Sixty of these, pinned end to end, form one track of a 3.7 kg indoor robot; we need 240,000 a year. Measure y from the track's inner edge.

- Pins: 1.2 mm, 8.1 mm apart, 42.5 mm long under a head 2 mm across. A knurled neck, 1.42 mm by 2.5 mm, lies under the head at the outer end and must grip.
- Toothed discs, 2 mm thick, drive at y 1 to 3 and y 31 to 33. Their teeth reach 1.8 mm beyond the pin circle, between one pin and the next.
- Wheels: two discs with facing sides at y 7 and y 24. They roll 1.55 mm above the pins' centres and must not run off sideways.

The pull is 15 N. Neighbouring links fold 18 degrees round a wheel. The track may be up to 50 mm wide and must bite on carpet. Single links get replaced, so any link must fit any other.

At 240,000 a year a mould pays for itself, and acetal runs on steel pins without grease. The mould parts on the plane of the pins, and a slide on each side cores the bores.

Nine knuckles interleave, five on the link's own pin and four on the next, with 0.2 mm between them. The four bear on 19.8 mm of pin: 15 / (19.8 x 1.2) = 0.6 MPa, which is kind to wear.

Bores are 1.3 mm on the own pin and 1.4 mm on the next. Both lie off centre by their play, so a taut track has exactly 8.1 mm pitch. The outer knuckle has a 1.4 mm seat that the pin's neck stretches.

The web is left open at both toothed discs. Two horns, 4.5 mm high, stand between the wheel discs with 0.4 mm to spare at the foot. Below, a bar reaches 2.9 mm under the pins, with three notches that part it into four treads. A tab at the outer end makes the link 45 mm wide and clears the pin's head.

The model, in CadQuery:

```python
"""Track link."""

import math

import cadquery as cq

PITCH = 8.1
TRACK_W = 45
KNUCKLE_R = 1.55  # also the thickness of the web
KNUCKLE_SEAMS = (4.5, 9.3, 14, 19.6, 24.8, 29.5, 34.5, 40)  # where the knuckles of two links meet
KNUCKLES_W = 43
LINK_PLAY = 0.2
WINDOW_BAND = 3  # the outer sprocket runs behind this knuckle, the inner one behind the first
GROUSER_W, GROUSER_H = 2.2, 2.9
NOTCH_W, NOTCH_DEPTH = 2.8, 0.7  # over the three middle knuckles; they part the bar into four treads
GROUSER_RAMPS = (3.5, 5)  # lengths over which the bar falls to its inner and outer end
RIB_W = 0.8
TAB_FROM, TAB_TO = 1.2, 5
HORN_Y, HORN_H = (8.2, 22.8), 4.5  # between the discs of a wheel
HORN_FOOT, HORN_TIP = (4, 1.6), (1.6, 1)
PIN_D = 1.2
PIN_GRIP_D, PIN_RUN_D = 1.3, 1.4
GRIP_BORE_X, RUN_BORE_X = (PIN_GRIP_D - PIN_D) / 2, PITCH - (PIN_RUN_D - PIN_D) / 2
PIN_SEAT_D, SEAT_MOUTH = 1.4, 0.15  # in the outer knuckle, which the pin's neck stretches by 1.4 %
SEAMS = (0, *KNUCKLE_SEAMS, KNUCKLES_W)
BANDS = [(a + LINK_PLAY / 2 * (a > 0), b - LINK_PLAY / 2 * (b < KNUCKLES_W)) for a, b in zip(SEAMS, SEAMS[1:])]
GRIP_BANDS, RUN_BANDS = BANDS[::2], BANDS[1::2]  # knuckles that grip the link's own pin, and those that run on the next
KNUCKLE_ROOM = KNUCKLE_R + LINK_PLAY


def across(y):
    """The section of a link at y; a positive extrusion runs toward its inner edge."""
    return cq.Workplane("XZ", origin=(0, y, 0))


def rib_edge(seam, way, inset):
    """One flank of the rib that slants from a gripping knuckle over a seam to the running knuckle on that way."""
    start, end = seam - way * (LINK_PLAY / 2 + RIB_W - inset), seam + way * (LINK_PLAY / 2 + inset)
    return [(0, start), (KNUCKLE_ROOM, start), (PITCH - KNUCKLE_ROOM, end), (PITCH, end)]


def web_plate(x, y, length, width):
    """A rectangle of the web with its low corner at x, y."""
    return cq.Workplane("XY", origin=(x, y, 0)).box(length, width, KNUCKLE_R, centered=False)


def ramp_middle(length):
    """Run and rise of the middle of a grouser ramp, an arc that leaves the bar's underside tangentially."""
    half = math.atan2(GROUSER_H - KNUCKLE_ROOM, length)
    r = length / math.sin(2 * half)
    return r * math.sin(half), r * (1 - math.cos(half))


def grouser_bar():
    """The grouser bar, which bridges the knuckles of the link before."""
    inner, outer = GROUSER_RAMPS
    inner_run, inner_rise = ramp_middle(inner)
    outer_run, outer_rise = ramp_middle(outer)
    bar = (
        cq.Workplane("YZ")
        .moveTo(0, -KNUCKLE_ROOM)
        .lineTo(0, 0)
        .lineTo(KNUCKLES_W, 0)
        .lineTo(KNUCKLES_W, -KNUCKLE_ROOM)
        .threePointArc(
            (KNUCKLES_W - outer + outer_run, -GROUSER_H + outer_rise),
            (KNUCKLES_W - outer, -GROUSER_H),
        )
        .lineTo(inner, -GROUSER_H)
        .threePointArc((inner - inner_run, -GROUSER_H + inner_rise), (0, -KNUCKLE_ROOM))
        .close()
        .extrude(GROUSER_W / 2, both=True)
    )
    for (_, a), (b, _) in zip(GRIP_BANDS, GRIP_BANDS[1:]):
        bar = bar.cut(
            cq.Workplane("XY", origin=(0, a, -KNUCKLE_ROOM))
            .box(GROUSER_W, b - a, KNUCKLE_ROOM, centered=(True, False, False))
        )
    foot = NOTCH_W / 2
    top = foot - NOTCH_DEPTH / math.tan(math.radians(70))
    for band in GRIP_BANDS[1:-1]:
        bar = bar.cut(
            cq.Workplane("YZ", origin=(0, sum(band) / 2, -GROUSER_H))
            .polyline([(-foot, 0), (foot, 0), (top, NOTCH_DEPTH), (-top, NOTCH_DEPTH)])
            .close()
            .extrude(GROUSER_W / 2, both=True)
        )
    return bar


def link_body():
    """A link without its pin holes."""
    ways = [(seam, 1 if k % 2 == 0 else -1) for k, seam in enumerate(KNUCKLE_SEAMS)]
    # the web, on which the wheels run
    body = web_plate(KNUCKLE_ROOM, 0, PITCH - 2 * KNUCKLE_ROOM, KNUCKLE_SEAMS[-1])
    for x, bands in ((0, GRIP_BANDS), (PITCH / 2, RUN_BANDS)):
        for a, b in bands:
            body = body.union(web_plate(x, a, PITCH / 2, b - a))
    tab_start = GRIP_BANDS[-1][0]
    body = body.union(web_plate(TAB_FROM, tab_start, TAB_TO - TAB_FROM, TRACK_W - tab_start))
    for window in (
        [(0, 0), (PITCH, 0), *rib_edge(*ways[0], 0)[::-1]],
        rib_edge(*ways[2 * WINDOW_BAND - 1], 0) + rib_edge(*ways[2 * WINDOW_BAND], 0)[::-1],
    ):
        body = body.cut(cq.Workplane("XY").polyline(window).close().extrude(KNUCKLE_R))

    for seam, way in ways:
        body = body.union(
            cq.Workplane("XY")
            .polyline(rib_edge(seam, way, 0) + rib_edge(seam, way, RIB_W)[::-1])
            .close()
            .extrude(KNUCKLE_R, both=True)
        )
    for x, bands in ((0, GRIP_BANDS), (PITCH, RUN_BANDS)):
        for a, b in bands:
            body = body.union(across(b).center(x, 0).circle(KNUCKLE_R).extrude(b - a))
    body = body.union(grouser_bar())
    for y in HORN_Y:
        body = body.union(
            cq.Workplane("XY", origin=(PITCH / 2, y, KNUCKLE_R))
            .rect(*HORN_FOOT)
            .workplane(offset=HORN_H)
            .rect(*HORN_TIP)
            .loft()
        )
    return body


def pin_seat():
    """The room for a pin's neck in the outer knuckle, with its lead-in."""
    r, start = PIN_SEAT_D / 2, GRIP_BANDS[-1][0] - LINK_PLAY
    return (
        cq.Workplane("XY")
        .polyline([(0, start), (r, start), (r, KNUCKLES_W - SEAT_MOUTH), (r + SEAT_MOUTH, KNUCKLES_W), (0, KNUCKLES_W)])
        .close()
        .revolve(360, (0, 0, 0), (0, 1, 0))
    )


link = link_body().cut(pin_seat())
for x, d, end in ((GRIP_BORE_X, PIN_GRIP_D, RUN_BANDS[-1][0]), (RUN_BORE_X, PIN_RUN_D, TRACK_W)):
    link = link.cut(across(end).center(x, 0).circle(d / 2).extrude(end))

result = link
```
